- Bed of a motor-driven slide, 1496 mm long; 600 a year, used indoors.
- Datum: underside z = 0, centre plane y = 0, far end x = 0.
- Two guide rails, 15 wide, centred at y = ±41 with undersides at z = 26. Each has 24 M4 screws at 60 pitch from x = 56. At any place their heights agree within 0.02.
- Rail blocks reach y = ±58. The carriage's nut housing hangs between the rails, ±24 wide and down to z = 17. Its wings pass above z = 53.
- Machine bed: M6 at x = 48, 246 and then every 200, from below at y = ±41 or from above at y = ±24. Dowels of 6 mm at x = 146 and 1346, y = 41.
- Drive-end plate: M6 at y = ±41, z = 13; M3 at y = ±62.5, z = 47; 4 mm dowels at y = ±54, z = 23.5. It carries the screw's bearing housing, 56 in diameter, which hangs on the centre plane past the rails' ends, from x = 1465 on and down to z = 13.5.
- Far end: a bearing support 97 wide stands at z = 26 up to x = 20, with M6 screws from below at x = 15, y = ±41. An end plate takes M3 at y = ±62, z = 44.5 and y = ±38, z = 16.
- Sensors and clips fix anywhere along the sides with M3 nuts, 8.5 and 27.5 high.
- Earth lead: M4 in the +y side at x = 1407, z = 15.5, with a serrated washer that bites through the anodising.
- Each rail carries up to 1465 N downward.

The section is constant over 1496 mm and needs side slots all along, so it is extruded in 6063-T6, sawn and anodised.

A 14 mm web stands under each rail and takes its load straight to the bed: 1465 N over a 40 mm block is under 3 MPa. The web also gives depth for the M4 threads from above and the M6 threads from below. Their drill holes overlap in height, but their centres lie at least 8 mm apart along x.

The trough between the webs leaves 11 mm under the nut housing and 7.5 mm under the bearing housing, enough for M6 heads on its 6 mm floor. The side walls start at y = 59, 1 mm outside the blocks, and end at z = 51, 2 mm under the wings.

An extrusion bows, so sole and seats carry 1 mm of stock. The sole is faced first; a relief 36 wide leaves two strips to stand on. Both seats are then milled in one set-up. The master rail lies against its shoulder; the other has 0.3 mm of play for alignment.

CAD program (build123d, mm):

```python
"""Base."""

import math
from build123d import *

STROKE = 1300
LENGTH = STROKE + 243
BOX_DEPTH = 45
END_T = 2
BASE_L = LENGTH - BOX_DEPTH - END_T
PITCH = {3: 0.5, 4: 0.7, 5: 0.8, 6: 1}
CLEAR = {3: 3.4, 4: 4.5, 5: 5.5, 6: 6.6}
THREAD_DEPTH = 12  # blind threads
DRILL_POINT = 140
BASE_W, BASE_H = 134, 51
WALL_Y = 59  # inner face of the side walls
FOOT_CHAMFER, RIM_CHAMFER, RIM_INNER_CHAMFER = 2.5, 1, 1.5
BAND_Z, BAND_DEPTH = (33.5, 43.5), 1
FLUTE_Z, FLUTE_W = (13, 18, 23), 1
SLOT_Z = (8.5, 27.5)
SLOT_OPEN = 3.5
SLOT_LIP, SLOT_W, SLOT_DEPTH = 1.5, 5.8, 6  # takes ISO 4032 M3 nuts
FLOOR_T, SOLE_T = 6, 5
RELIEF_W, RELIEF_DEPTH = 36, 0.5  # the base stands on two faced strips
TROUGH_Y, DECK_Z, LEDGE_Z = 31, 19, 28.5
WEB_T, WEB_R = 14, 2  # web under each rail
SEAT_Z = 26  # rail seats
BASE_SKIM = 1  # machining stock on the sole and the rail seats; it covers the bow of the profile too
SIDE_PLAY = 0.3  # the second rail is aligned from the master rail
MOUNT_END, MOUNT_PITCH, MOUNT_PITCHES = 50, 200, 6
MOUNT_X = [MOUNT_END - END_T] + [BASE_L - MOUNT_END - i * MOUNT_PITCH for i in range(MOUNT_PITCHES, -1, -1)]
INSIDE_MOUNT_Y = 24  # two more rows, for M6 screws from above through the trough's floor
PIN_D, PIN_DEPTH, PIN_SLOT = 6, 8, 2  # a hole and a slot under the master rail take the machine's ISO 8734 dowels
PIN_X, PIN_SLOT_X = (x - MOUNT_PITCH / 2 for x in (MOUNT_X[-1], MOUNT_X[1]))
END_HOLES = [(s * y, z) for y, z in ((62, 44.5), (38, 16)) for s in (1, -1)]
END_THREAD = 9
DOWEL_HOLE = 8.5
DOWEL_Y, DOWEL_Z = 54, 23.5
EARTH_X, EARTH_Z = 1407, 15.5  # M4 for the frame's own earth lead
DOWEL_SEAT_D = 3.97  # 5/32 reamer, tight in the aluminium
RAIL_Y = 41
RAIL_W = 15
RAIL_L = 1430
RAIL_START, RAIL_PITCH, RAIL_HOLES = 31, 60, 24
RAIL_THREAD = 10
RAIL_SCREW_X = [RAIL_START + RAIL_L / 2 + (i - (RAIL_HOLES - 1) / 2) * RAIL_PITCH for i in range(RAIL_HOLES)]
SHOULDER_Y = RAIL_Y + RAIL_W / 2
PLATE_M6 = [(s * RAIL_Y, 13) for s in (1, -1)]  # drive plate to base
PLATE_M3 = [(s * 62.5, 47) for s in (1, -1)]
FAR_GUIDE_X = (23, 29)
FAR_SCREW_X, FAR_SCREW_HOLE, FAR_SINK_D, FAR_SINK = 15, 7, 11.5, 6.5
HIGH = (Align.CENTER, Align.CENTER, Align.MAX)
AHEAD = (1, 0, 0)
BACK = (-1, 0, 0)
UP = (0, 0, 1)
DOWN = (0, 0, -1)
LEFT = (0, 1, 0)


def facing(at, way):
    """The place at a point whose z points the given way; its x points up, or along the slide."""
    return Location(Plane(origin=at, z_dir=way, x_dir=UP if way[0] else AHEAD))


def both_sides(half):
    """The whole of an outline that is given from the centre plane round to the centre plane."""
    return half + [(-y, z) for y, z in half[::-1] if y]


def corners(sketch, points):
    """The sketch's vertices at these points and at their mirror images."""
    return [v for v in sketch.vertices() if any(math.dist((abs(v.X), v.Y), p) < 0.001 for p in points)]


def drill_depth(d, thread):
    return thread + 3 * PITCH[d]


def point_length(d):
    return d / 2 / math.tan(math.radians(DRILL_POINT / 2))


def tapped(d, thread):
    """The room of a blind tapped hole under z = 0: thread, core hole and drill point."""
    core, deep = d - PITCH[d], drill_depth(d, thread)
    with BuildPart() as hole:
        with BuildSketch(Plane.XZ):
            Polygon((0, 0), (0, -deep - point_length(core)), (core / 2, -deep), (core / 2, -thread), (d / 2, -thread), (d / 2, 0), align=None)
        revolve(axis=Axis.Z)
    return hole.part


def base_section():
    """The base as extruded, with stock on sole and seats: a trough between two rail decks, hollow ledges and side walls with T-slots."""
    side, web_in, web_out = BASE_W / 2, RAIL_Y - WEB_T / 2, RAIL_Y + WEB_T / 2
    outside = [(0, RELIEF_DEPTH), (RELIEF_W / 2 - RELIEF_DEPTH, RELIEF_DEPTH), (RELIEF_W / 2 + BASE_SKIM, -BASE_SKIM), (side - FOOT_CHAMFER - BASE_SKIM, -BASE_SKIM), (side, FOOT_CHAMFER),
               (side, BAND_Z[0]), (side - BAND_DEPTH, BAND_Z[0]), (side - BAND_DEPTH, BAND_Z[1]), (side, BAND_Z[1]),
               (side, BASE_H - RIM_CHAMFER), (side - RIM_CHAMFER, BASE_H), (WALL_Y + RIM_INNER_CHAMFER, BASE_H), (WALL_Y, BASE_H - RIM_INNER_CHAMFER)]
    inside = [(WALL_Y, LEDGE_Z), (SHOULDER_Y - BASE_SKIM, LEDGE_Z), (SHOULDER_Y - BASE_SKIM, SEAT_Z + BASE_SKIM), (TROUGH_Y, SEAT_Z + BASE_SKIM),
              (TROUGH_Y, DECK_Z), (web_in, DECK_Z), (web_in, FLOOR_T), (0, FLOOR_T)]
    with BuildSketch() as section:
        Polygon(*both_sides(outside + inside), align=None)
        fillet(corners(section, [(web_in, FLOOR_T)]), WEB_R)
        fillet(corners(section, [(WALL_Y, LEDGE_Z), (TROUGH_Y, DECK_Z), (web_in, DECK_Z)]), WEB_R / 2)
        for s in (1, -1):
            with Locations((s * (web_out + WALL_Y) / 2, (SOLE_T + DECK_Z) / 2)):
                RectangleRounded(WALL_Y - web_out, DECK_Z - SOLE_T, WEB_R, mode=Mode.SUBTRACT)
            with Locations(*[(s * side, z) for z in SLOT_Z]):
                Rectangle(2 * SLOT_DEPTH, SLOT_OPEN, mode=Mode.SUBTRACT)
            with Locations(*[(s * (side - (SLOT_LIP + SLOT_DEPTH) / 2), z) for z in SLOT_Z]):
                Rectangle(SLOT_DEPTH - SLOT_LIP, SLOT_W, mode=Mode.SUBTRACT)
            with Locations(*[(s * side, z) for z in FLUTE_Z]):
                RegularPolygon(FLUTE_W / 2, 4, mode=Mode.SUBTRACT)
    return section.sketch


SECOND_SHOULDER = [(FAR_GUIDE_X[0], -SHOULDER_Y), (FAR_GUIDE_X[1], -SHOULDER_Y - SIDE_PLAY)]

with BuildPart() as base:
    extrude(Plane.YZ * base_section(), amount=BASE_L, dir=AHEAD)
    Box(BASE_L, BASE_W, BASE_SKIM, align=(Align.MIN, Align.CENTER, Align.MAX), mode=Mode.SUBTRACT)  # the sole is faced
    with BuildSketch(Plane.XY.offset(SEAT_Z)):  # rail seats; the master rail lies against the +y shoulder
        Polygon((0, -SHOULDER_Y), *SECOND_SHOULDER, (BASE_L, -SHOULDER_Y - SIDE_PLAY), (BASE_L, SHOULDER_Y), (0, SHOULDER_Y), align=None)
    extrude(amount=BASE_H, mode=Mode.SUBTRACT)
    with Locations(*[(x, s * RAIL_Y, SEAT_Z) for x in RAIL_SCREW_X for s in (1, -1)]):
        add(tapped(4, RAIL_THREAD), mode=Mode.SUBTRACT)
    with Locations(*[facing((FAR_SCREW_X, s * RAIL_Y, 0), DOWN) for s in (1, -1)]):
        CounterBoreHole(FAR_SCREW_HOLE / 2, FAR_SINK_D / 2, FAR_SINK, SEAT_Z)
    with Locations(*[facing((x, s * RAIL_Y, 0), DOWN) for x in MOUNT_X for s in (1, -1)]):  # mounting holes
        add(tapped(6, THREAD_DEPTH), mode=Mode.SUBTRACT)
    with Locations(*[(x, s * INSIDE_MOUNT_Y, FLOOR_T) for x in MOUNT_X for s in (1, -1)]):
        Hole(CLEAR[6] / 2, FLOOR_T)
    with BuildSketch():  # the pins that locate the module
        with Locations((PIN_X, RAIL_Y)):
            Circle(PIN_D / 2)
        with Locations((PIN_SLOT_X, RAIL_Y)):
            SlotCenterToCenter(PIN_SLOT, PIN_D)
    extrude(amount=PIN_DEPTH, mode=Mode.SUBTRACT)
    with Locations(*[facing((0, y, z), BACK) for y, z in END_HOLES]):
        add(tapped(3, END_THREAD), mode=Mode.SUBTRACT)
    for d, holes in ((6, PLATE_M6), (3, PLATE_M3)):
        with Locations(*[facing((BASE_L, y, z), AHEAD) for y, z in holes]):
            add(tapped(d, THREAD_DEPTH), mode=Mode.SUBTRACT)
    with Locations(*[facing((BASE_L, s * DOWEL_Y, DOWEL_Z), AHEAD) for s in (1, -1)]):
        Cylinder(DOWEL_SEAT_D / 2, DOWEL_HOLE, align=HIGH, mode=Mode.SUBTRACT)
    with Locations(facing((EARTH_X, BASE_W / 2, EARTH_Z), LEFT)):  # tapped through the wall
        Cylinder(4 / 2, THREAD_DEPTH, align=HIGH, mode=Mode.SUBTRACT)

result = base.part
```
